A magnetic-fluid seal keeps air out of a vacuum chamber along a turning shaft. This ring leads the magnets' flux to the fluid, and must hold two separate fluid rings.

- Shaft: magnetic steel, 24 mm across, running on the same axis.
- Housing: 42 mm bore; the ring slides in and must centre itself there.
- Ring magnets, 27 × 41.5 × 2, lie against both faces.
- An O-ring, 39.5 × 1.5, seals the ring to the housing, squeezed about 20%.
- Axial room: 3.7 mm.
- Fluid gap: 0.1 mm on the radius.
- Each fluid ring bears about an eighth of a bar.
- 180 a year.

The ring has to carry flux and live beside vacuum, which points to a ferritic stainless steel: 430, turned.

The bore is 24.2 mm, for the 0.1 mm gap. A groove 2.6 mm wide and 26.5 mm across leaves a tip 0.5 mm wide at each face. In the groove the gap to the shaft is 1.25 mm, over twelve times that at the tips, so the field gathers at the tips and holds two fluid rings apart.

The outside is 41.96 mm. It slides into the housing and can sit at most 0.02 mm off centre, which leaves 0.08 mm of gap at the closest point. The O-ring's groove is 39.6 mm across, so the 1.5 mm cord is pressed into 1.2 mm. At 2 mm wide it leaves 0.8 mm of metal on each side in a ring 3.6 mm thick.

The model, in CadQuery:

```python
"""Pole ring."""

import cadquery as cq

SLIP = 0.04  # comes off a spigot or shaft
SEAL_BEARING = (20, 42, 8)  # 16004
SEAL_BORE = SEAL_BEARING[1]
LAND_D, FLUID_GAP, TIP_W = 24, 0.1, 0.5
POLE_BORE = LAND_D + 2 * FLUID_GAP
POLE_W = 3.6
TIP_ROOT_D = 26.5
POLE_GROOVE_D = 39.6
POLE_GROOVE_W = 2
POLE_GROOVE_Z = (POLE_W - POLE_GROOVE_W) / 2
POLE_D = SEAL_BORE - SLIP

pole = (
    cq.Workplane("XY")
    .circle(POLE_D / 2)
    .circle(POLE_BORE / 2)
    .extrude(POLE_W)
    .edges("%CIRCLE")
    .edges(cq.selectors.RadiusNthSelector(-1))
    .chamfer(0.2)
)

outer_groove = (
    cq.Workplane("XY", origin=(0, 0, POLE_GROOVE_Z))
    .circle(SEAL_BORE / 2)
    .circle(POLE_GROOVE_D / 2)
    .extrude(POLE_GROOVE_W)
)
bore_recess = (
    cq.Workplane("XY", origin=(0, 0, TIP_W))
    .circle(TIP_ROOT_D / 2)
    .extrude(POLE_W - 2 * TIP_W)
)

result = pole.cut(outer_groove).cut(bore_recess)
```
